At the rear of a mower deck the clippings leave through a chute, and a crosspiece is needed to close its upper part and carry a hanging guard flap. The chute's two side walls stand 290 mm apart and reach 88 mm below the deck's top face, which is the datum; the deck plate above is 4 mm thick. The flap hangs on the crosspiece's rear face by four M6 bolts, 18 mm below the datum, at 40 and 120 mm either side of the middle. Clippings and the odd stone fly against it, and most of the chute's height must stay open. Yearly need: 200.

This is a small beam that also serves as a bolting face, so a flat plate will do. I laser cut it from 3 mm S235 with its four 6.6 mm holes and weld it to the deck plate and both side walls, which makes the chute's end a stiff frame.

It fills the 290 mm between the walls and runs from 4 to 40 mm below the datum. That leaves 22 mm under the bolts' axes, enough for the lock nuts on the inside and for the flap to lie flat. Below it, an opening 48 mm high stays free for the clippings.

The holes are cut with the outline, so no drilling is needed after welding.

The model, in build123d:

```python
"""Chute lip."""

import math
from build123d import *

CLEAR = {3: 3.4, 4: 4.5, 5: 5.5, 6: 6.6, 8: 9, 10: 11, 12: 13.5, 16: 17.5}  # clearance holes
DECK_D = 826
DECK_T = 4
RIM_T = 3
RIM_ARC = (21, 122)
MOUTH_H = 40
SKIRT_BOLT_Z = -18
FLAP_BOLT_Y = (-120, -40, 40, 120)  # the clippings leave under a flap at the rear, 107 behind the blades


def polar(r, degrees):
    return r * math.cos(math.radians(degrees)), r * math.sin(math.radians(degrees))


CHUTE_ROOT, MOUTH_ROOT = (polar(DECK_D / 2, a) for a in RIM_ARC)  # where the cheeks leave the rim
CHUTE_W = round(2 * CHUTE_ROOT[1])
width = CHUTE_W - 2 * RIM_T
t = RIM_T
top = -DECK_T
height = MOUTH_H - DECK_T

with BuildPart() as strip:
    with BuildSketch(Plane.YZ):
        with Locations((0, top)):
            Rectangle(width, height, align=(Align.CENTER, Align.MAX))
        with Locations(*[(y, SKIRT_BOLT_Z) for y in FLAP_BOLT_Y]):
            Circle(CLEAR[6] / 2, mode=Mode.SUBTRACT)
    extrude(amount=t)

result = strip.part
```
